Wanted: the hub and rim of a driven wheel for a light floor robot. A rubber tyre goes on it afterwards. Distances are from the middle of the axle.

- Axle: steel, 2.5 mm, knurled under the wheel, ending at 18 mm. The wheel is pushed on from the end and must stop at the right place by itself.
- A swivelling housing ends at 11.4 mm. The wheel may come close but not rub.
- Tyre: 16.6 mm bore before fitting, 6 mm wide, 22 mm outside. It belongs between 12.8 and 18.8 mm and must not creep toward the housing.
- The wheel and tyre swing inside a well of 22.5 mm radius around the axle's middle.
- Load: 0.75 N on each wheel. If the wheels are held, the axle can bring 100 mN m.
- Floors may be damp.
- Two per robot, 400,000 a year.

The hub must grip a knurled axle and stay tough, so I mould it in PA6 with a 2.45 mm bore. The bore is blind. The axle's end meets its floor, 0.8 mm thick, and that sets the wheel's place without a gauge. The bore is 6.4 mm deep, and about 6 mm of it grips, behind the lead-in. That is nearly the whole width, since the knurl has to carry 100 mN m.

The rim is 17.2 mm across, so the 16.6 mm tyre is stretched by 3.6 % and holds itself. A flange of 18.8 mm, 1 mm wide, stops it on the housing's side. The outer edge is bevelled so that the tyre slides on.

Between hub and rim the wheel is a cup, open toward the housing, with a 1.2 mm web outside. This keeps the walls even and shows a closed face. The hub stands 0.2 mm proud of the rim, so if the wheel touches the housing, it does so at a small radius.

CAD program (CadQuery, mm):

```python
"""Drive wheel, about the axle's line: z = 0 is the flange's face toward the housing, WHEEL_X from the axle's middle, and +z points outward."""

import math
import cadquery as cq

WALL = 1.0
SLIM = 0.6  # least draft on the hub and rim, in degrees; the bore has none
PRESS = 0.05
WHEEL_W = 7
WHEEL_X = 11.8
WHEEL_RIM_D = 17.2
AXLE_D = 2.5
AXLE_L = 36


def turned(profile):
    """Revolves the corners (r, z) about the z axis."""
    return cq.Workplane("XZ").polyline(profile).close().revolve(360, (0, 0, 0), (0, 1, 0))


def bore(d, mouth, end, lead=0.3):
    """A hole, open downward, with a lead-in at its mouth."""
    return turned([(0, mouth), (d / 2 + lead, mouth), (d / 2, mouth + lead), (d / 2, end), (0, end)])


r, slope, web = WHEEL_RIM_D / 2, WHEEL_W * math.tan(math.radians(SLIM)), 1.2
wheel = turned([(0, -0.2), (2.5, -0.2), (2.5 + slope, WHEEL_W - web), (r - web - 2 * slope, WHEEL_W - web), (r - web, 0), (r + 0.8, 0),
                (r + 0.8, WALL), (r, WALL), (r - slope, WHEEL_W - 0.3), (r - 0.4, WHEEL_W), (0, WHEEL_W)])
wheel = wheel.cut(bore(AXLE_D - PRESS, -0.2, AXLE_L / 2 - WHEEL_X))

result = wheel
```
